- Gas connection at the top of a hydrazine tank.
- Tank: 304 stainless dome, 3 mm thick, with a flat 40 mm across at its pole and a 22.2 mm hole in the middle of it.
- Line: 6 mm stainless tube, coming in on the hole's axis. It turns away about 59 mm above the flat.
- Pressure: 24 bar inside, vacuum outside.
- No leaks over years, and no seals: everything here is permanent.
- Hydrazine vapour touches every inner surface.
- Six a year.

With no seals allowed, both joints are welds, so the port is 304 like the dome and the tube. It is a round part with one bore, turned from bar.

A 22 mm spigot, 3 mm long, drops into the dome's hole and ends flush with the inside. It centres the port while it is welded. Above it a 34 mm flange lies on the flat and leaves 3 mm all round for the weld. The gas gets past the loose spigot and under the flange as far as the weld, so it pushes on the full 34 mm, with 2.4 MPa × 908 mm² = 2180 N. Over a 2 mm weld throat round the flange that is about 10 MPa, still little for 304.

From the 3 mm flange a short cone leads into a neck 20 mm across, which ends 18 mm above the dome, well below the line's bend. The bore is 6.2 mm right through, so the tube slides in and is welded at the neck's open end, away from the dome's own weld.

The part in build123d (millimetres):

```python
"""Tank port."""

from build123d import *

TANK_WALL = 3
TANK_PORT = (34, 22, 20)
LINE_D = 6
LINE_BORE = LINE_D + 0.2
DOWN = (Align.CENTER, Align.CENTER, Align.MAX)
CENTRE = [(0, 0)]


def top(z):
    return Plane.XY.offset(z)


def on_face(face, point):
    """A point of the face, given by the two coordinates of the piece that vary on it."""
    normal, (u, v) = face.z_dir, point
    origin = (face.origin.X, u, v) if abs(normal.X) > 0.5 else (u, face.origin.Y, v) if abs(normal.Y) > 0.5 else (u, v, face.origin.Z)
    return Plane(origin=origin, z_dir=normal).location


def holes(face, points, d, depth, lead_in=0):
    with Locations(*[on_face(face, p) for p in points]):
        Cylinder(d / 2, depth, align=DOWN, mode=Mode.SUBTRACT)
        if lead_in:
            Cone(d / 2, d / 2 + lead_in, lead_in, align=DOWN, mode=Mode.SUBTRACT)


def outline(points, plane=Plane.XZ, rounded=None):
    """A polygon; rounded gives the radius at some of its corners."""
    with BuildSketch(plane) as sketch:
        Polygon(*points, align=None)
        for corner, radius in (rounded or {}).items():
            fillet(sketch.vertices().sort_by_distance((*corner, 0))[0], radius)
    return sketch.sketch


bores = CENTRE

flange, spigot, neck = (d / 2 for d in TANK_PORT)
with BuildPart() as part:
    revolve(outline([(0, -TANK_WALL), (spigot, -TANK_WALL), (spigot, 0), (flange, 0), (flange, 3), (neck, 6), (neck, 18), (0, 18)]), axis=Axis.Z)
    holes(top(18), bores, LINE_BORE, 18 + TANK_WALL)

result = part.part
```
